- One of a padlock's turning code rings. Datum: left face and axis; the back is one side.
- Turns on a 16 mm round core, between fixed faces 16.3 mm apart.
- When locked, a bolt tooth lies 1.4 to 9.4 mm from the left face, above the core: 4 mm thick, edges bevelled 0.4 mm, but 0.5 mm at the top of its right end, top 10.6 mm from the axis.
- The tooth passes to the right only with the ring's back turned up. At the other three quarter turns the ring stops it, against 1 kN, after the same travel.
- A sprung 3 mm ball presses on the right face, 12 mm from the axis, and must hold each quarter turn.
- Folded plates, 15.4 mm wide, lie on 18° roofs above and below, inside radius 4 mm. Two rivets with 2.5 × 6 mm shanks pass through the 1.5 mm top plate, 15 mm down each slope.
- Ring and plates swing within 25 mm radius. Front and back must look different.
- Sheltered, oiled. 60 a year.

The tooth needs a free space to sit in and a wall to hit. I mill both from mild steel bar: a chamber of 22.6 mm diameter, 10 mm deep and open to the left, then a 6 mm web with a 16.3 mm bore.

The web overlaps the tooth by 10.6 − 8.15 = 2.45 mm. At 1 kN the bevelled tooth presses on it at about 160 MPa, below 235. Four recesses, 5 mm wide and 1 mm deep, mark both sides of the web alike. Only the one toward the back goes through, so the travel tells nothing. A 0.4 mm bevel on the right leads the returning tooth in.

Four 120° dimples take the ball. The ring is 32 mm wide, with 4.7 mm of wall beside the chamber, enough for incised marks 0.3 mm deep: a star in front, a cross behind.

Plates and rivets are copper brazed, the rivets in 2.6 mm holes. The faces are then ground to 16 mm, which leaves 0.15 mm at each end.

The part in FreeCAD (millimetres):

```python
"""Ring E."""

import FreeCAD as App
import Part
from FreeCAD import Vector
from math import cos, radians, sin, sqrt, tan

ROOF = 18
RING_W = 32
RING_SIDE = 18.5
RING_RIDGE_R = 4
RING_L = 16
RING_BORE, CHAMBER_D, CHAMBER_L = 16.3, 22.6, 10
GATE_W, GATE_TO, GATE_R, GATE_BEVEL = 5, 11.2, 1.6, 0.4
FALSE_GATE = 1  # four like notches on each side of the web hide the gate from a pull and from a feeler
CODE_NO = 441  # drawn by lot from 1 to 1023 for each lock, and never used twice; its digits to base 4 place the gates
CODE = {ring: (0, 90, 180, -90)[CODE_NO // 4 ** i % 4] for i, ring in enumerate("ABCDE")}  # the turn that brings a gate to the top, where the tooth is
MARK_DEPTH, MARK_GAP, MARK_H = 0.3, 1.4, 14.5  # incised marks, by which a ring's faces are told apart
SHEET = 1.5
STUD_AT = 15
STUD_D = 2.5
STUD_L = 6
STUD_HOLE_L = STUD_L - SHEET + 0.5
STUDS = {"A": (), "B": (1,), "C": (1,), "D": (), "E": (-1, 1)}  # the ends of each top plate that have a raised rivet
BRAZE_GAP = 0.1
DETENT_R = 12
DETENT_ANGLE = 210
DIMPLE_D, DIMPLE_ANGLE = 2.8, 120  # so open that a dry ball doesn't wedge
DIMPLE_DEPTH = DIMPLE_D / 2 / tan(radians(DIMPLE_ANGLE / 2))

X_AXIS = Vector(1, 0, 0)


def apex(width, side):
    return side / 2 + width / 2 * tan(radians(ROOF))


def section(width, side):
    """The ring's six-sided section."""
    w, s, a = width / 2, side / 2, apex(width, side)
    points = [(w, -s), (w, s), (0, a), (-w, s), (-w, -s), (0, -a), (w, -s)]
    return Part.Face(Part.makePolygon([Vector(0, y, z) for y, z in points]))


def slope(end):
    """The top of a ring's roof on its -Y or +Y side: x along the lock, y down the slope."""
    s, c = sin(radians(ROOF)), cos(radians(ROOF))
    return App.Placement(
        Vector(RING_L / 2, 0, apex(RING_W, RING_SIDE)),
        App.Rotation(Vector(end, 0, 0), Vector(0, end * c, -s), Vector(0, end * s, c), "ZXY"),
    )


def rounded_box(length, width, height, corner):
    """A box whose edges along X are rounded."""
    box = Part.makeBox(length, width, height, corner)
    return box.makeFillet(GATE_R, [e for e in box.Edges if e.BoundBox.XLength > length / 2])


def gate(turn=0):
    """The passage for the teeth, which lies on top after this turn."""
    passage = rounded_box(RING_L, GATE_TO, GATE_W, Vector(0, 0, -GATE_W / 2))
    return passage.rotated(Vector(0, 0, 0), X_AXIS, 90 - turn)


def ring_marks(side):
    """Lines right across a ring's side, as (x, z) ends: in front a star with doubled rays."""
    h, g, slant = MARK_H / 2, MARK_GAP / 2, MARK_GAP / sqrt(2)
    star = [(h, -h), (-h - slant, h - slant), (-h + slant, h + slant), (g, g), (-g, -g)]
    cross = [(h, -h), (-h, h)]  # at the back
    return [((0, left), (RING_L, right)) for left, right in (star if side < 0 else cross)]


ring = "E"

part = section(RING_W, RING_SIDE).extrude(X_AXIS * RING_L)
ridges = [e for e in part.Edges if abs(e.CenterOfMass.y) < 0.01]
part = part.makeFillet(RING_RIDGE_R, ridges)
part = part.cut(Part.makeCylinder(RING_BORE / 2, RING_L, Vector(0, 0, 0), X_AXIS))
part = part.cut(Part.makeCylinder(CHAMBER_D / 2, CHAMBER_L, Vector(0, 0, 0), X_AXIS))

for x in (CHAMBER_L, RING_L - FALSE_GATE):
    for width, height in ((2 * GATE_TO, GATE_W), (GATE_W, 2 * GATE_TO)):
        part = part.cut(rounded_box(FALSE_GATE, width, height, Vector(x, -width / 2, -height / 2)))
part = part.removeSplitter()

end_face = max(part.Faces, key=lambda f: f.CenterOfMass.x)
opening = min(end_face.Wires, key=lambda w: w.BoundBox.DiagonalLength)
part = part.makeChamfer(GATE_BEVEL, opening.Edges)
part = part.cut(gate(CODE[ring]))

for i in range(4):
    angle = radians(DETENT_ANGLE + 90 * i)
    tip = Vector(RING_L - DIMPLE_DEPTH, DETENT_R * cos(angle), DETENT_R * sin(angle))
    part = part.cut(Part.makeCone(0, DIMPLE_D / 2, DIMPLE_DEPTH, tip, X_AXIS))

for side in (-1, 1):
    for (x0, z0), (x1, z1) in ring_marks(side):
        middle = Vector((x0 + x1) / 2, side * RING_W / 2, (z0 + z1) / 2)
        along = Vector(x1 - x0, 0, z1 - z0).normalize()
        deep = Vector(0, MARK_DEPTH, 0)
        wide = along.cross(deep)
        start = middle - along * RING_L
        corners = [start + deep, start + wide, start - deep, start - wide, start + deep]
        part = part.cut(Part.Face(Part.makePolygon(corners)).extrude(along * (2 * RING_L)))

for end in STUDS[ring]:
    hole = Part.makeCylinder((STUD_D + BRAZE_GAP) / 2, STUD_HOLE_L, Vector(0, STUD_AT, -STUD_HOLE_L))
    hole.Placement = slope(end)
    part = part.cut(hole)

result = part.removeSplitter()
Part.show(result)
```
